The last idler before a servo's output gear, turning on a fixed steel pin of 0.98 mm. Heights in mm, from the hub face of the gear below.
- Takes its drive from an 11-tooth pinion, module 0.25, shift +0.45, at 5.42 centres, height -0.12 to 1.95. Ratio 32:11.
- Drives a 20-tooth wheel, module 0.4, shift -0.25, at 5.42 centres, height 1.98 to 4.98. Ratio 20:7.
- Pressure angle 20 degrees.
- A fixed boss closes the stack at 5.23.
- Torque at stall: 31 mN m with losses; reverses often; greased.
- 500,000 a year.

At 31 mN m the small end sees 31 / 1.4 = 22 N, so this pinion needs the coarse module of 0.4. Its 7 teeth are shifted outward by 0.25. Over the 3.0 mm face in mesh, with a form factor near 0.41, they bear about 45 MPa. Unfilled acetal, which yields at about 70, carries that without metal.

The input wheel has 32 teeth and a 1.8 mm face, for about 50 MPa. Its shift of -0.35 makes the module 0.25 pair fit the same centre distance as the coarse pair.

The bore is 1.00 mm, which leaves 0.56 mm below the pinion's roots. The gear is 5.15 mm tall, so it has 0.03 mm below and 0.05 mm above. That long bore also steadies it against tipping under two offset tooth loads. It is one moulding, with the gates sunk in wells under the wheel.

The part in CadQuery (millimetres):

```python
"""Third gear. Its underside lies on z = 0, 0.03 above the hub face that the brief measures from; DECK_TOP and the constants that end in _Z are heights above the servo's base."""

import math
import cadquery as cq

DECK_TOP = 13.2
LEAD_IN = 0.3
MEDIUM = 0.25
COARSE = 0.4
SECOND_PINION, THIRD_TEETH = 11, 32
THIRD_PINION, OUTPUT_TEETH = 7, 20
PRESSURE_ANGLE, ADDENDUM, DEDENDUM = 20, 0.95, 1.1  # stub teeth, in modules
ROOT_RISE = 0.55  # in modules: a wheel's round root rises at least so far, and blends into the flank
SHIFT, LAST_SHIFT = 0.45, 0.25  # of the first three pinions, and of the last
THINNING = 0.01
CENTRES = COARSE * (THIRD_PINION + OUTPUT_TEETH) / 2
THIRD_SHIFT = CENTRES / MEDIUM - (SECOND_PINION + THIRD_TEETH) / 2 - SHIFT
FIRST_FACE = 0.8
SECOND_FACE = 0.8
THIRD_FACE = 1.8
WHEEL_GAP = 0.15  # under each wheel
END_FLOAT = 0.05
FIRST_Z = DECK_TOP + WHEEL_GAP
SECOND_Z = FIRST_Z + FIRST_FACE + WHEEL_GAP
THIRD_Z = SECOND_Z + SECOND_FACE + WHEEL_GAP
WELL_D, WELL_DEPTH, WELL_R, WELLS = 1.1, 0.25, 2.8, 3  # wells under the wheels sink the pips of their gates
PIN_BORE = 1
PIN_BOSS_Z = 20.45


def polar(radius, degrees):
    return radius * math.cos(math.radians(degrees)), radius * math.sin(math.radians(degrees))


def teeth(module, count, shift):
    """Involute spur teeth with round roots; the first is centred on +x."""
    pitch, alpha = module * count / 2, math.radians(PRESSURE_ANGLE)
    base, root, tip = pitch * math.cos(alpha), pitch + module * (shift - DEDENDUM), pitch + module * (shift + ADDENDUM)
    foot = base if shift > 0 else max(base, root + ROOT_RISE * module)  # a pinion's flank works down to its base circle

    def half(radius):
        roll = math.acos(base / radius)
        thick = module * (math.pi / 2 + 2 * shift * math.tan(alpha)) - THINNING
        return math.degrees(thick / (2 * pitch) + math.tan(alpha) - alpha - math.tan(roll) + roll)

    middle = foot + 0.4 * (tip - foot)
    step = 360 / count
    gear = cq.Workplane("XY").moveTo(*polar(foot, -half(foot)))
    for k in range(count):
        at = step * k
        gear = (
            gear.threePointArc(polar(middle, at - half(middle)), polar(tip, at - half(tip)))
            .lineTo(*polar(tip, at + half(tip)))
            .threePointArc(polar(middle, at + half(middle)), polar(foot, at + half(foot)))
            .threePointArc(polar(root, at + step / 2), polar(foot, at + step - half(foot)))
        )
    return gear.close()


def gate_wells():
    return (
        cq.Workplane("XY")
        .polarArray(WELL_R, 0, 360, WELLS)
        .circle(WELL_D / 2)
        .extrude(WELL_DEPTH, taper=20)
    )


def compound_gear(wheel, face, pinion, height, bore_d):
    """A wheel on z = 0 with its pinion above it, running free on a shaft."""
    return (
        pinion.extrude(height)
        .union(wheel.extrude(face))
        .faces(">Z")
        .workplane(origin=(0, 0, 0))
        .hole(bore_d)
        .edges(cq.selectors.NearestToPointSelector((0, 0, 0)))
        .chamfer(LEAD_IN / 3)
        .cut(gate_wells())
    )


wheel = teeth(MEDIUM, THIRD_TEETH, THIRD_SHIFT)

result = compound_gear(wheel, THIRD_FACE, teeth(COARSE, THIRD_PINION, LAST_SHIFT), PIN_BOSS_Z - END_FLOAT - THIRD_Z, PIN_BORE)
```
